A survey drone's round battery hatch needs a cover that one hand can open between flights and that keeps rain out; 200 are needed a year. Heights count from the flat seat round the hatch: a soft foam ring, 316 to 334 mm across and 6 mm high when free, stands on the seat and wants about a third of squeeze, and inside it the hatch's rim is 306 mm across and 12.2 mm high. A hinge leaf sits on top at radius 151.5, 22 mm up and tilted 12.8 degrees outward, on two M3 screws 11 mm apart; opposite, a latch keeper sits on the side at radius 162.7, 11.5 mm up, on two M3 screws 6 degrees apart, and an inner skin is bonded in later to stiffen the whole.

At 200 a year a mould for a cover 330 mm wide is hard to pay for, so I vacuum form it in ASA, which stands sun and rain. The wall is 1.5 mm; the inner skin will close it into a box, so it needn't be stiff alone.

The skirt ends 3.8 mm above the seat, which squeezes the foam by 2.2 of its 6 mm. At that edge it is 330 mm across, which leaves 1.9 mm of foam outside it and 5.5 mm inside, well clear of the rim. It leans 17.5 degrees, so the lid leaves its tool easily and the keeper gets a sloped face to sit on.

The top is a shallow dome that sheds water and passes through the hinge's place at the right tilt. A boss 70 mm across and 17 mm high stands in the middle. Its sides lean 5 degrees for release, and its wall is drawn down to about 1.3 mm. Corners are rounded so that the sheet doesn't thin sharply. Four 3.4 mm holes take the screws.

The part in OpenSCAD (millimetres):

```openscad
// Lid. Heights here count from a level 53 mm below the seat, so the seat lies at SEAT_Z.

$fn = 96;

HINGE_BAY = 120;
LATCH_BAY = 300;
M3_CLEAR = 3.4;
SEAT_Z = 53;
LID_WALL = 1.5;
LID_CORNER = 4;
LID_SKIRT = [166, 54];
LID_EDGE = [160, 73];
LID_CROWN = 92;
BOSS_R = 35;
BOSS_Z = 108;
BOSS_THINNING = 0.85;
LID_FITTING_R = 151.5;
LID_PITCH = 11;
DOME_R = (pow(LID_EDGE[0], 2) + pow(LID_CROWN - LID_EDGE[1], 2)) / (2 * (LID_CROWN - LID_EDGE[1]));
GASKET_T = 6;
GASKET_SQUEEZE = 2.2;
LID_HEM = SEAT_Z + GASKET_T - GASKET_SQUEEZE;
KEEPER_Z = 64.5;
KEEPER_PITCH = 6;

DOME_CENTRE = [0, LID_CROWN - DOME_R];
DOME_SLOPE = asin(LID_FITTING_R / DOME_R);
SKIRT_LEAN = (LID_SKIRT[0] - LID_EDGE[0]) / (LID_EDGE[1] - LID_SKIRT[1]);
SKIRT_SLOPE = atan2(LID_EDGE[1] - LID_SKIRT[1], LID_SKIRT[0] - LID_EDGE[0]);

REVOLVE_FN = 180;
DOME_STEPS = 16;
CORNER_STEPS = 8;

// So far under the lid's skin: the dome's point at a radius, the skirt's at a height, and the corner between them.
function dome(r, wall) = [r, DOME_CENTRE[1] + sqrt(pow(DOME_R - wall, 2) - r * r)];
function skirt(z, wall) =
    [LID_SKIRT[0] - wall * sqrt(1 + SKIRT_LEAN * SKIRT_LEAN) - SKIRT_LEAN * (z - LID_SKIRT[1]), z];
function edge(wall) = dome(skirt(dome(LID_EDGE[0] - wall, wall)[1], wall)[0], wall);

function heading(a, b) = atan2(b[1] - a[1], b[0] - a[0]);

function arc(centre, r, from, to) =
    [for (i = [0:CORNER_STEPS])
        let (a = from + (to - from) * i / CORNER_STEPS)
        centre + r * [cos(a), sin(a)]];

// A line through p, moved left by shift: its upper crossing with a circle about the dome's centre.
function on_dome(p, angle, shift, radius) =
    let (
        u = [cos(angle), sin(angle)],
        q = p + shift * [-u[1], u[0]] - DOME_CENTRE,
        t = -q * u + sqrt(pow(q * u, 2) - q * q + radius * radius)
    )
    DOME_CENTRE + q + t * u;

// A line through p, moved left by shift: its point at height z.
function at_height(p, angle, shift, z) =
    let (q = p + shift * [-sin(angle), cos(angle)])
    [q[0] + (z - q[1]) * cos(angle) / sin(angle), z];

// Half section of the lid's skin, or of the room under it; the skirt runs on by past.
module lid_section(wall = 0, past = 0) {
    drawn = wall * BOSS_THINNING;
    foot = skirt(LID_HEM - past, wall);
    root = dome(BOSS_R + 1.5 - drawn, wall);
    top = [BOSS_R - drawn, BOSS_Z - drawn];

    edge_r = LID_CORNER + 0.5 - wall;
    root_r = 2 + wall;
    top_r = LID_CORNER + 0.5 - drawn;

    skirt_angle = heading(foot, edge(wall));
    boss_angle = heading(root, top);

    edge_centre = on_dome(foot, skirt_angle, edge_r, DOME_R - wall - edge_r);
    root_centre = on_dome(root, boss_angle, -root_r, DOME_R - wall + root_r);
    top_centre = at_height(root, boss_angle, top_r, top[1] - top_r);

    dome_from = heading(DOME_CENTRE, edge_centre);
    dome_to = heading(DOME_CENTRE, root_centre);

    polygon(concat(
        [[0, foot[1]], foot],
        arc(edge_centre, edge_r, skirt_angle - 90, dome_from),
        [for (i = [1:DOME_STEPS - 1])
            let (a = dome_from + (dome_to - dome_from) * i / DOME_STEPS)
            DOME_CENTRE + (DOME_R - wall) * [cos(a), sin(a)]],
        arc(root_centre, root_r, dome_to + 180, boss_angle + 90),
        arc(top_centre, top_r, boss_angle - 90, 90),
        [[0, top[1]]]
    ));
}

// A hole that goes in along -z.
module drill(diameter, depth) {
    translate([0, 0, -depth])
        cylinder(d = diameter, h = depth + 1);
}

module lid_screws() {
    for (s = [-1, 1]) {
        rotate([0, 0, HINGE_BAY])
            translate([0, 0, DOME_CENTRE[1]])
                rotate([0, DOME_SLOPE, 0])
                    translate([0, s * LID_PITCH / 2, DOME_R])
                        drill(M3_CLEAR, 4);

        rotate([0, 0, LATCH_BAY + s * KEEPER_PITCH / 2])
            translate([skirt(KEEPER_Z, 0)[0], 0, KEEPER_Z])
                rotate([0, SKIRT_SLOPE, 0])
                    drill(M3_CLEAR, 4);
    }
}

module lid() {
    difference() {
        rotate_extrude($fn = REVOLVE_FN)
            difference() {
                lid_section();
                lid_section(LID_WALL, 1);
            }
        lid_screws();
    }
}

lid();
```
